Two bolts clamp the carbon springs of a prosthetic foot to its ankle, and their washers would dig into the laminate; this part lies between them. From the upper bolt's axis, an M10 with an 18 mm washer and 20 kN of preload, the lower one, an M8 with a 15 mm washer and about 12.5 kN, is 22.5 mm below. The carbon face is 29 mm wide and flat from 15 mm above the M10 to 11 mm below the M8, where it starts to bend, and the hole for the M10 is 10.5 mm. Sweat gets in, every gram counts, and the order is 1,000 a year.

Under its washer alone, the M10 would press on the plies with 20,000 / 168 = 119 MPa. A plate 2 mm thick spreads that at 45 degrees to a circle of 22 mm, cut 1 mm short at the top, which makes 287 mm² and 70 MPa. The plate is therefore 22 mm wide.

It reaches 10 mm above the upper axis and 8 mm below the lower one, 40.5 mm in all. It ends before the carbon begins to bend, so it lies flat everywhere.

Wet carbon eats aluminium and zinc. Titanium grade 2 is as noble as the carbon, and the plate weighs only about 7 g.

A flat outline with two holes needs no tool of its own at this number, so it is laser cut. The holes have 0.4 mm of play on the bolts, and the corners are rounded to 3 mm. Tumbling then takes off the sharp edges that would score the laminate.

The part in FreeCAD (millimetres):

```python
"""Backing plate.

The origin is the middle of one face, and +Y is up: the upper bolt's axis is at y = 10.25, the lower one's at y = -12.25.
The levels z below are counted from a point on the ankle, 28.5 above the upper bolt's axis.
"""

import FreeCAD as App
import Part
from FreeCAD import Vector

SHANK_TOP = -13.5
END_DISTANCE, BOLT_SPACING = 15, 22.5   # from the leaves' tops to the upper bolt, and on to the lower one
UPPER = dict(z=SHANK_TOP - END_DISTANCE, d=10)
LOWER = dict(z=UPPER["z"] - BOLT_SPACING, d=8)
BOLTS = (UPPER, LOWER)
PLATE_W, PLATE_T, PLATE_R, PLATE_PLAY = 22, 2, 3, 0.4
PLATE_TOP, PLATE_FOOT = UPPER["z"] + UPPER["d"], LOWER["z"] - LOWER["d"]   # it ends above the leaf's bend
PLATE_H, PLATE_Z = PLATE_TOP - PLATE_FOOT, (PLATE_TOP + PLATE_FOOT) / 2

plate = Part.makeBox(PLATE_W, PLATE_H, PLATE_T, Vector(-PLATE_W / 2, -PLATE_H / 2, 0))
corners = [e for e in plate.Edges if e.BoundBox.ZLength > PLATE_T / 2]
plate = plate.makeFillet(PLATE_R, corners)
for bolt in BOLTS:
    hole = Part.makeCylinder((bolt["d"] + PLATE_PLAY) / 2, PLATE_T + 2, Vector(0, bolt["z"] - PLATE_Z, -1))
    plate = plate.cut(hole)

result = plate
Part.show(result)
```
